Design the left wall of an inner switchgear bay: 600 a year, two per unit, one part for both bays, which use different sets of the holes below. It stands back to back with the next bay's wall.

x starts at the bay boundary, y at the covers' face, z at the floor. The wall stands from z 275 to 1630.

- Cover and fascia standoffs (hole 7.1) press into a face at y 20: x 15 at z 921, 1241.5; x 13 at z 964, 1282.5, 1614.
- 4.8 mm rivets, y/z: 70/293, 330/293, 299/420, 317/420, 326/530, 344/530, and y 70 and 195 at z 935, 1253, 1614.
- Back wall: face y 380, rivets x 14, z 420 and 690.
- Earth bar: y 372–380, z 333–363, passes through.
- Tank: front y 240 above z 940, y 380 below; roof lip z 1625–1628 from y 212.

It separates the cable rooms and carries light panels, indoors.

This wall follows the stepped tank. I cut it from 2 mm galvanised sheet by laser, bend two flanges and powder coat it.

Above the tank's step it ends at y 238, 2 mm short of the tank. Below, it stops at z 936, 4 mm under the step, and reaches back to the rear wall.

The front flange is 26 mm wide over the full height. It has the five standoff holes, of which each bay uses three or four, and stiffens the long free edge. The rear flange, also 26 mm, runs only from z 376 to 730, because the earth bar crosses below it. There the edge is notched to y 370, with 2 mm in front of the bar and 3 mm above and below. A second notch, from y 210 and z 1624, clears the roof lip.

Each copy carries the shelf holes for both heights. The rivets also go through the next bay's wall, so the copy between a high and a low shelf uses them all. In the other copy the pairs at z 530 and 935 stay empty, but there is one part to cut and stock. Rivet holes are 4.9 mm.

The part in FreeCAD (millimetres):

```python
"""Left partition."""

import math

import FreeCAD as App
import Part
from FreeCAD import Vector

BAYS = range(3)
PLINTH_H = 275
TOP = 1630
SPLIT = (1269, 1269, 951)  # seam between cable cover and fascia
T = 2
POST_Y = 20  # the posts stand behind covers and fascias
POST_W = 26
RIVET_HOLE = 4.9
CLINCH_D = 7.1
RIVET_EDGE = 14
BACK_RIVET_Z = (420, 690)
TOP_SCREW_Y = (40, 224)
EARTH_Z = 348
EARTH_W = 30
EARTH_T = 8
COVER_SCREW_EDGE, COVER_SCREW_Z = 15, (1241.5, 1241.5, 921)
FASCIA_SCREW_EDGE = 13
FASCIA_SCREW_Z = ((1282.5, 1614), (1282.5, 1614), (964, 1282.5, 1614))
CABLE_Y = 251
CLEAT_Z = 420
CLEAT_BACK = 28
CT_Z = 530
CT_BACK = 55
TANK_Y = 240
STEP_Y = 380
TANK_Z, STEP_Z, ROOF_Z = 740, 940, 1625


def wall_rivets(bay):
    """Where pan, rails, shelf and top plate of a bay are riveted to its walls: y, z."""
    rails = [(CLEAT_BACK, CLEAT_Z), (CT_BACK, CT_Z)][:2 if bay == 2 else 1]
    return [*[(y, PLINTH_H + 18) for y in (70, 330)], *[(CABLE_Y + back + dy, z) for back, z in rails for dy in (20, 38)],
            *[(y, z - 16) for z in (SPLIT[bay], TOP) for y in (70, 195)]]


def rect(y0, y1, z0, z1):
    """Flat sheet in the plane of the wall."""
    return Part.makeBox(T, y1 - y0, z1 - z0, Vector(0, y0, z0))


def drill(axis, d, points, reach=10):
    """Cylinders for holes along an axis, reaching so far to both sides of each point."""
    way = {"X": Vector(1, 0, 0), "Y": Vector(0, 1, 0)}[axis]
    return [Part.makeCylinder(d / 2, 2 * reach, Vector(*p) - way * reach, way) for p in points]


def fold(y, inward, start, end):
    """Bent sheet that runs along Z; y is the outside of its flange, inward (1 or -1) the way from there to the wall."""
    def at(x, depth):
        return Vector(x, y + inward * depth, start)

    r_in, r_out = T, 2 * T
    c = r_out  # centre of the bend, from both outsides
    k = math.sqrt(0.5)
    leg = T / 2 + 10
    profile = Part.Wire([
        Part.LineSegment(at(POST_W, 0), at(c, 0)).toShape(),
        Part.Arc(at(c, 0), at(c - r_out * k, c - r_out * k), at(0, c)).toShape(),
        Part.LineSegment(at(0, c), at(0, leg)).toShape(),
        Part.LineSegment(at(0, leg), at(T, leg)).toShape(),
        Part.LineSegment(at(T, leg), at(T, c)).toShape(),
        Part.Arc(at(T, c), at(c - r_in * k, c - r_in * k), at(c, T)).toShape(),
        Part.LineSegment(at(c, T), at(POST_W, T)).toShape(),
        Part.LineSegment(at(POST_W, T), at(POST_W, 0)).toShape(),
    ])
    return Part.Face(profile).extrude(Vector(0, 0, end - start))


def post_holes(bays):
    """For the standoffs on which fascias and covers are screwed."""
    return drill("Y", CLINCH_D, {(x, POST_Y, z) for bay in bays for x, z in [(COVER_SCREW_EDGE, COVER_SCREW_Z[bay]), *[(FASCIA_SCREW_EDGE, z) for z in FASCIA_SCREW_Z[bay]]]})


edge, notch = STEP_Y - 2 * T, EARTH_Z + EARTH_W / 2 + 3

wall = rect(POST_Y + 2 * T, TANK_Y - 2, PLINTH_H, TOP)
wall = wall.fuse(rect(POST_Y + 2 * T, edge, PLINTH_H, STEP_Z - 4))
wall = wall.cut(rect(STEP_Y - EARTH_T - 2, edge, 2 * EARTH_Z - notch, notch))  # the earth bar passes here
wall = wall.cut(rect(TOP_SCREW_Y[1] - 14, TANK_Y, ROOF_Z - 1, TOP))  # and here the tank's roof
wall = wall.multiFuse([
    fold(POST_Y, 1, PLINTH_H, TOP),
    fold(STEP_Y, -1, notch + 10, TANK_Z - 10),
]).removeSplitter()

holes = drill("X", RIVET_HOLE, {(0, y, z) for bay in BAYS for y, z in wall_rivets(bay)})
holes += drill("Y", RIVET_HOLE, [(RIVET_EDGE, STEP_Y, z) for z in BACK_RIVET_Z])
holes += post_holes(BAYS)

result = wall.cut(holes).removeSplitter()
Part.show(result)
```
